A warning beacon and a radio aerial have to stand at the top of a mower, midway between two frame rails whose inner faces are 540 mm apart and may be out of place by a few tenths after fitting. Taking the beacon's axis and the rails' upper faces as datum, each rail offers two M5 threads 20 mm ahead of and behind the axis, 15 mm down, with 2 mm washers between; the beacon has a 72 mm foot, two M4 threads 24 mm to either side and a 5 mm cable at its centre, and the 6 mm aerial passes down 14 mm behind the axis. Someone may lean on the middle with 200 N, the engine's top stays at least 35 mm below, and 500 a year go outdoors.

Two washers leave 536 mm between the rails, and I span it with one folded piece of 2 mm DC01, painted against rust. End flanges 26 mm deep hang beside the rails; their 6.4 mm holes give the M5 screws room to move.

The top is 76 mm wide, but flat for only 68 mm between its bends. The beacon's 72 mm foot reaches 2 mm over the bend at front and rear, where up to 0.5 mm stays open under its rim; both its screws draw it down on the flat. Leaning with 200 N bends the top by 200 × 0.536 / 4 = 27 N m. A flat strip, less its centre holes, has a modulus of only 37 mm³ and would fold at over 700 MPa. Lips 14 mm deep along both edges raise that to about 207 mm³ and bring the stress to 130 MPa.

The corners are left open, so the four bends do not run into each other. The beacon screws have 4.5 mm holes, the cable a 12 mm hole and the aerial an 8 mm one.

The model, in build123d:

```python
"""Beacon bridge."""

from math import atan2, cos, degrees, dist, radians, sin
from build123d import *

CLEAR = {4: 4.5, 6: 6.6, 8: 9, 10: 11}  # clearance holes


def sind(a): return sin(radians(a))


def cosd(a): return cos(radians(a))


def polar(r, a, centre=(0, 0)): return centre[0] + r * cosd(a), centre[1] + r * sind(a)


HALF = 300  # middle to the outside of the rails
TUBE = 30
INNER = HALF - TUBE
PANEL_T = 2
COVER_HOLE = 6.4  # M5 with room for the welded frame's scatter
COVER_GAP = 2  # between each rail and the bridge; washers are fitted to suit
COVER_HALF = INNER - COVER_GAP
HOOD_FLANGE = 26
FLANGE_SCREW_DROP = 15
BRIDGE_W = 76
BRIDGE_LIP = 14
BRIDGE_SCREWS = (-20, 20)
BEACON_SCREW_R = 24
AERIAL_S = 14
AERIAL_D = 6


def round_off(sketch, corners, radius):
    fillet([min(sketch.vertices(), key=lambda v: dist((v.X, v.Y), c)) for c in corners], radius)


def strip(points, t, r):
    """Section of folded sheet: points run along one face, the metal lies to their left, r is the inside radius."""
    ways = [atan2(b[1] - a[1], b[0] - a[0]) for a, b in zip(points, points[1:])]
    turns = [0, *(atan2(sin(b - a), cos(b - a)) for a, b in zip(ways, ways[1:])), 0]
    other = [polar(t / cos(turn / 2), degrees(way + turn / 2) + 90, p) for p, way, turn in zip(points, [ways[0], *ways], turns)]
    with BuildSketch() as section:
        with BuildLine():
            Polyline(*points, *other[::-1], close=True)
        make_face()
        for p, q, turn in list(zip(points, other, turns))[1:-1]:
            round_off(section, [q if turn > 0 else p], r)
            round_off(section, [p if turn > 0 else q], r + t)
    return section.sketch


half = BRIDGE_W / 2
with BuildPart() as bridge:
    with BuildSketch(Plane.YZ):
        add(strip([(COVER_HALF, -HOOD_FLANGE), (COVER_HALF, 0), (-COVER_HALF, 0), (-COVER_HALF, -HOOD_FLANGE)], PANEL_T, PANEL_T))
    extrude(amount=half - 3 * PANEL_T, both=True)
    with BuildSketch(Plane.XZ):
        add(strip([(half, -BRIDGE_LIP), (half, 0), (-half, 0), (-half, -BRIDGE_LIP)], PANEL_T, PANEL_T))
    extrude(amount=COVER_HALF - 3 * PANEL_T, both=True)
    with BuildSketch(Plane.XZ):
        with Locations(*[(s, -FLANGE_SCREW_DROP) for s in BRIDGE_SCREWS]):
            Circle(COVER_HOLE / 2)
    extrude(amount=HALF, both=True, mode=Mode.SUBTRACT)
    with Locations((0, -BEACON_SCREW_R), (0, BEACON_SCREW_R)):
        Hole(CLEAR[4] / 2)
    Hole(6)
    with Locations((AERIAL_S, 0)):
        Hole(AERIAL_D / 2 + 1)

result = bridge.part
```
